- Body of the shuttle that a winch rope draws down a catapult rail; it carries the release hook.
- Datum: the hook's pivot on the rail's top face; x aft, z up.
- Two slide shoes, tops at z = 3, take M6 screws at x = −29, 21, 67 and 117.
- At full draw a winch frame stands at x = 132. The carriage's stop pin meets the block at x = −44, between z = 14 and 36.
- Hook: 8 mm thick, on a 2 mm washer at z = 35. It needs 0.7 mm end play. It turns on a shoulder screw, 10 x 16 mm with 13 mm of M8.
- A second such screw at x = 94 holds the rope's eye, 9.5 mm thick.
- 6 mm stop pin at x = 34, pressed in; M4 spring post at x = 77, y = 17.
- A 6 mm safety pin crosses at x = 11.5, z = 28. It blocks a hook pin at y = −32.
- Pull: 2,200 N from hook to eye.
- 100 a year.

Everything on the shuttle meets in this block, so hole positions matter more than its outline. It is a 176 mm length sawn from 45 x 32 mm aluminium 6061-T6 flat bar, and all holes are made in one jig. At 45 mm wide it leaves the hook's pin free to swing past its side.

Hook and rope pull 94 mm apart, both about 21 mm above the block's middle. That bends the block more than it stretches it, but the two together give only about 10 MPa. The shoulder screws carry that pull, and a thread alone would let them lean. Each shoulder is therefore sunk 5.3 mm into a reamed seat: 16 less 8 for the hook, 2 for the washer and 0.7 for play. The direct pressure there is 2,200 / (10 × 5.3) = 42 MPa.

The shoe screws are countersunk, so the hook sweeps over them. The stop pin's hole is reamed to 5.97 mm for a press fit. The safety pin gets 6.2 mm right across, so it pulls out by hand.

CAD program (CadQuery, mm):

```python
"""Shuttle block. Here x = 0 lies 332 aft of the hook's pivot, which is at HOOK_X; z = 0 is the rail's top face."""

import cadquery as cq

SIDES = (-1, 1)  # left, right
PLAY = 0.2
CLEARANCE = {3: 3.4, 4: 4.5, 6: 6.6, 8: 9}  # holes for screws
PITCHES = {2: 0.4, 2.5: 0.45, 3: 0.5, 4: 0.7, 6: 1, 8: 1.25, 10: 1.5, 12: 1.75}
CELL = 45
HALF = CELL / 2
BEAM_LIFT = 3
SHOE_HOLE = 25
SHUTTLE_SHOES = (-336, -240)
CATCH_X = -3182
CATCH_D = 12
STROKE = 2800
BLOCK_FRONT, BLOCK_REAR, BLOCK_HIGH = CATCH_X + STROKE + CATCH_D / 2, -200, 32
BLOCK_TOP = BEAM_LIFT + BLOCK_HIGH
HOOK_X = -332
HOOK_THICK = 8
HOOK_LIFT = 2
HOOK_STOP = 34
HOOK_POST = 17
STOP_BORE = 5.97
SHOULDER, SHOULDER_THREAD = (10, 16), (8, 13)  # ISO 7379
HOOK_END_PLAY = 0.7  # under the shoulder screw's head, more than plate and washer vary in thickness
SHOULDER_SUNK = SHOULDER[1] - HOOK_LIFT - HOOK_THICK - HOOK_END_PLAY
SAFETY_X, SAFETY_Z, SAFETY_PIN = HOOK_X + 11.5, 28, (6, 70)
SPRING_POST_X = -255
EYE_X = -238


def tap_drill(d):
    return round(d - PITCHES[d] + 0.01, 1)


SHUTTLE_SCREWS = [(x + s * SHOE_HOLE, 0) for x in SHUTTLE_SHOES for s in SIDES]
SHOULDER_SEATS = [(HOOK_X, 0), (EYE_X, 0)]
SHOULDER_TAP, POST_TAP = (22, 26), (16, 19)  # tapped and drilled depth


def make_shuttle_block():
    """Two shoulder screws are sunk in reamed seats; the safety pin goes right across it."""
    d = SHOULDER_THREAD[0]
    part = (
        cq.Workplane("XY", origin=((BLOCK_FRONT + BLOCK_REAR) / 2, 0, BEAM_LIFT))
        .box(BLOCK_REAR - BLOCK_FRONT, CELL, BLOCK_HIGH, centered=(True, True, False))
        .faces(">Z")
        .workplane(origin=(0, 0, BLOCK_TOP))
        .pushPoints(SHUTTLE_SCREWS)
        .cskHole(CLEARANCE[6], 2 * 6.75, 90)
        .pushPoints(SHOULDER_SEATS)
        .hole(SHOULDER[0], SHOULDER_SUNK)
    )
    for size, (threaded, drilled), at in ((d, SHOULDER_TAP, SHOULDER_SEATS), (4, POST_TAP, [(SPRING_POST_X, HOOK_POST)])):
        part = part.pushPoints(at).hole(size, threaded)
        part = part.pushPoints(at).hole(tap_drill(size), drilled)
    part = part.pushPoints([(HOOK_X + HOOK_STOP, 0)]).hole(STOP_BORE)
    safety_bore = (
        cq.Workplane("XZ", origin=(SAFETY_X, 0, SAFETY_Z))
        .circle((SAFETY_PIN[0] + PLAY) / 2)
        .extrude(HALF, both=True)
    )
    return part.cut(safety_bore)


result = make_shuttle_block()
```
